A heavy door on rails runs against a rubber buffer at each end of each rail. This part closes the end of the track beam and holds the buffer.

Heights are from the beam's underside, widths from the rail's centre.
- Beam: two channels 120 × 60 × 8 back to back, together 120 wide and 120 high, open at the sides and ends. On it stands a rail 50 × 50, up to height 170.
- Buffer: 40 diameter, 20 long, axis at height 205, with an M10 thread 11 deep in its back.
- Load: 11 kN along the rail if one buffer meets the door alone.
- A removable cover passes over the part through a notch 130 wide that reaches height 234.
- The finished floor is at height 170, and people walk there.
- Dry indoor air.
- 48 a year.

The buffer sits 35 mm above the rail's top, so the part is a short upright cantilever. At 11 kN the moment is 11,000 × 35 = 385 Nm. A plate 120 wide and 15 thick has a section modulus of 4,500 mm³, which gives 86 N/mm², well inside S235. At 10 mm it would be 193 N/mm², too near yield for a stop.

The plate is as wide as the beam, so it covers the beam's end. Fillet welds join it to the rail and to the channels' webs and flanges, which are in reach from the beam's open sides. It is 230 high: 5 mm above the buffer's top edge and 4 mm below the cover's notch. The upper corners, which stand above the floor, are cut back by 30.

Laser cutting gives the outline. The single 11 mm hole at height 205 is drilled; an M10 × 25 bolt then reaches 10 mm into the buffer.

The part in build123d (millimetres):

```python
"""End plate."""

from functools import cache
from build123d import *

CLEARANCE = {4: 4.5, 5: 5.5, 6: 6.6, 8: 9, 10: 11, 12: 13.5, 16: 16.5, 20: 22}
FOOT = (80, 45, 6)
TRACK_CHANNEL = (120, 60, 8)
FOOT_TOP = FOOT[1]
BUFFER_Z = 250
END_PLATE_T, END_PLATE_TOP = 15, 275
ON_Y = (Align.CENTER, Align.MIN)


def holes(plane, d, points, depth=None):
    """Holes square to a plane, in the part that is being built."""
    with Locations(plane), Locations(*points):
        Hole(d / 2, depth)


@cache
def make_end_plate():
    with BuildPart() as plate:
        with BuildSketch(Plane.YZ) as outline:
            Rectangle(2 * TRACK_CHANNEL[1], END_PLATE_TOP - FOOT_TOP, align=ON_Y)
            chamfer(outline.vertices().group_by(Axis.Y)[-1], 30)
        extrude(amount=END_PLATE_T)
        holes(Plane.YZ, CLEARANCE[10], [(0, BUFFER_Z - FOOT_TOP)])
    return plate.part


result = make_end_plate()
```
